A delivery robot needs a lengthwise backbone under its flat chassis plate, which also houses the battery. 300 a year.

Datum: the floor midway between the drive wheels; x forward, z up.

- The plate's underside is at z 160, and the plate runs from x −350 to 350. Stay 25 mm off the floor.
- The battery, 380 x 120 x 88 mm, slides in from the front. Its side guides each take two M4 screws at x −15 and 185, z 130.
- Pivot blocks seat on the outside, on faces 130 mm apart, with 30 mm spigots at x −150, z 57. Their common pin bends under load and tilts them.
- Ears for the end panels join at x ±364.5, z 86 to 112.
- A charging block fills the space behind x −313. Its tongue reaches forward onto the floor inside, with M4 screws at x −300, 10 mm each side of the middle.
- Twisting load 75 Nm, from one front caster.

The backbone has to resist twist and leave the front open. A channel welded to the plate does both: it becomes a closed box, yet is one laser-cut and bent sheet. At 75 Nm the shear is 75,000 / (2 x 16,600 mm² x 1.9) = 1.2 MPa, so 1.9 mm of S235 is ample away from the openings.

Inside it is 126.2 mm wide, which leaves 3.1 mm beside the battery for the guides. The underside lies at z 31.

The thin wall is stiff near its bend, and would fight the pin as the blocks tilt. An 80 mm slot through the bend under each block frees it there. The holes for the spigots are 30.3 mm, so that the blocks can be set before welding.

The walls run on to x ±364.5 only between z 60 and 120, as cheeks for the ears. The floor stops at x −313, to leave room for the charging block.

The part in CadQuery (millimetres):

```python
"""Battery tunnel. Its length lies along its own Y, which points to the front. Its z = 0 is its underside, 31 above the floor."""

import cadquery as cq

THIN = 1.9
THIN_BEND_R = 2.5
CLEAR = {3: 3.4, 4: 4.5, 5: 5.5, 6: 6.6, 8: 9}
SIDES = (1, -1)  # left, right
FRAME_L = 700
FRAME_Z = 160
TUNNEL_W, TUNNEL_Z, TUNNEL_REAR = 130, 31, -313  # welded under the plate, it makes a closed box: the backbone
TUNNEL_FLOOR = TUNNEL_Z + THIN
TUNNEL_RELIEF = (80, 7.5, 3)  # a slot through the bend under each pivot block lets the wall follow the pin: length, reach from the corner, radius
CHEEK_Z = (60, 120)
EAR_X = 364.5
PIVOT_X = -150
PIVOT_Z = 57
BLOCK_SPIGOT = (30, 4)
WELD_PLAY = 0.3
BATTERY_SIZE = (380, 120, 88)
GUIDE_X = 85
GUIDE_SCREWS = [(100, 9), (-100, 9)]
GUIDE_Z = TUNNEL_FLOOR + BATTERY_SIZE[2]
CONTACT_X = -344
TONGUE_SCREWS = [(44, 10), (44, -10)]


def trough(width, bottom, radius):
    """A block up to the top of the tunnel, with its two long bottom edges rounded."""
    return (
        cq.Workplane("XY", origin=(0, 0, bottom))
        .box(width, 2 * EAR_X, FRAME_Z - TUNNEL_Z - bottom, centered=(True, True, False))
        .edges("|Y and <Z")
        .fillet(radius)
    )


(low, high), end = CHEEK_Z, FRAME_L / 2
side = [(TUNNEL_REAR, 0), (end, 0), (end, low), (EAR_X, low), (EAR_X, high), (end, high), (end, FRAME_Z + 1),
        (-end, FRAME_Z + 1), (-end, high), (-EAR_X, high), (-EAR_X, low), (TUNNEL_REAR, low)]
outline = (
    cq.Workplane("YZ", origin=(0, 0, -TUNNEL_Z))
    .polyline(side)
    .close()
    .pushPoints([(PIVOT_X, PIVOT_Z)])
    .circle((BLOCK_SPIGOT[0] + WELD_PLAY) / 2)
    .pushPoints([(GUIDE_X + x, GUIDE_Z + z) for x, z in GUIDE_SCREWS])
    .circle(CLEAR[4] / 2)
    .extrude(TUNNEL_W, both=True)
)

length, reach, radius = TUNNEL_RELIEF
relief = cq.Workplane("XY").box(2 * reach, length, 2 * reach).edges().fillet(radius)

tongue_holes = (
    cq.Workplane("XY")
    .pushPoints([(v, CONTACT_X + u) for u, v in TONGUE_SCREWS])
    .circle(CLEAR[4] / 2)
    .extrude(THIN)
)

tunnel = (
    trough(TUNNEL_W, 0, THIN_BEND_R + THIN)
    .cut(trough(TUNNEL_W - 2 * THIN, THIN, THIN_BEND_R))
    .intersect(outline)
)
for s in SIDES:
    tunnel = tunnel.cut(relief.translate((s * TUNNEL_W / 2, PIVOT_X, 0)))

result = tunnel.cut(tongue_holes)
```
